A ring of LEDs surrounds the lens of a bench magnifier and shines downward; this part softens the light and closes the head's underside round the glass. Heights count up from the outer face of the lower shell's floor, which is 2.4 mm thick. The floor has a window of 205.6 by 132.6 mm, with ends of 102.8 mm radius and corners of 31.8 mm. Inside, the floor is flat to 105 mm on either side of the centre and 68.5 mm in front of it, where the shell's wall rises outward; screw bosses begin 105.5 mm to either side of the centre and 69 mm in front of it. The LED board's underside lies at 6.9 mm, and its opening round the lens is 174 by 108.4 mm. The lens, 178 by 106 mm with round ends, hangs in the middle and reaches almost down to the floor's outer face. The LEDs make the head warm, and users touch and wipe the face. The lamp sells 20,000 a year.

Warmth and handling rule out brittle plastics, so I mould it in polycarbonate. The texture of the tool frosts the face, with no added film to peel.

The face is 1.6 mm thick, fills the window flush and leaves 0.3 mm of gap all round. A flange 2.2 mm wide rests on the floor's inner side and stays 0.3 mm clear of the shell's wall and 0.8 mm clear of the bosses.

In the middle is an opening 180.8 by 108.8 mm, 1.4 mm outside the lens's outline. A 1.6 mm collar rises round it to 6.8 mm, 0.1 mm below the LED board. The board therefore keeps the diffuser down on its flange, and it needs no screws or glue that would stress the plastic.

Between board and face 5.3 mm remain for the LEDs and for their light to spread. All upright walls have 1 degree of draft.

The part in OpenSCAD (millimetres):

```openscad
// Diffuser. Its face looks to -z and lies at z = -28, flush with the floor's outer face, from which the heights count.

$fn = 96;
eps = 0.01;

CLEAR_R = 87;
CLEAR_Y = 51;
CLEAR_CORNER = 9;
LENS_LAP = 2;
LENS_R = CLEAR_R + LENS_LAP;
LENS_Y = CLEAR_Y + LENS_LAP;
HEAD_R = 117;
HEAD_FRONT = 80.5;
HEAD_CORNER = 46;
WALL = 2.4;
FLOOR_Z = -28;
CLIP_T = 3.5;
CLIP_Z = -16;
BOARD_T = 1.6;
RING_Z = CLIP_Z - CLIP_T;
RING_GAP = 1.2;
DIFFUSER_INSET = 14.5;
DIFFUSER_T = 1.6;
DIFFUSER_FLANGE = 2.2;

// Outlines are [radius, y, corner].
function round_lens(gap) =
    [LENS_R + gap, LENS_Y + gap, CLEAR_CORNER + LENS_LAP + gap];

function diffuser_outline(grow) =
    let (inset = DIFFUSER_INSET - grow)
    [HEAD_R - inset, HEAD_FRONT - inset, HEAD_CORNER - inset];

function arc(centre, r, from, to, n) =
    [for (i = [0:n]) let (a = from + (to - from) * i / n) centre + r * [cos(a), sin(a)]];

// A circle cut by two flats, with rounded corners.
module oval(outline) {
    radius = outline[0];
    y = outline[1];
    corner = outline[2];
    n = $fn / 2;
    cy = y - corner;
    cx = sqrt(pow(radius - corner, 2) - pow(cy, 2));
    a = atan2(cy, cx);
    side = arc([0, 0], radius, -a, a, n);
    half = concat(
        arc([cx, -cy], corner, -90, -a, n),
        [for (i = [1:n - 1]) side[i]],
        arc([cx, cy], corner, a, 90, n)
    );
    polygon(concat(half, [for (p = half) -p]));
}

// The outline at z, drawn in by 1 degree on the way to top.
module tapered(outline, z, top) {
    h = abs(top - z);
    draw = h * tan(1);
    translate([0, 0, z])
        mirror([0, 0, top > z ? 0 : 1])
            hull() {
                linear_extrude(eps) oval(outline);
                translate([0, 0, h - eps])
                    linear_extrude(eps) oval(outline - [draw, draw, draw]);
            }
}

module diffuser() {
    seat = FLOOR_Z + WALL;
    rim = seat + DIFFUSER_T;
    difference() {
        union() {
            difference() {
                union() {
                    tapered(diffuser_outline(0), seat + eps, FLOOR_Z);
                    tapered(diffuser_outline(DIFFUSER_FLANGE), seat, rim);
                }
                tapered(diffuser_outline(-DIFFUSER_T), rim + eps, rim - WALL);
            }
            tapered(round_lens(RING_GAP + DIFFUSER_T + 0.2), FLOOR_Z + eps, RING_Z - BOARD_T - 0.1);
        }
        tapered(round_lens(RING_GAP + 0.2), FLOOR_Z - eps, RING_Z);
    }
}

diffuser();
```
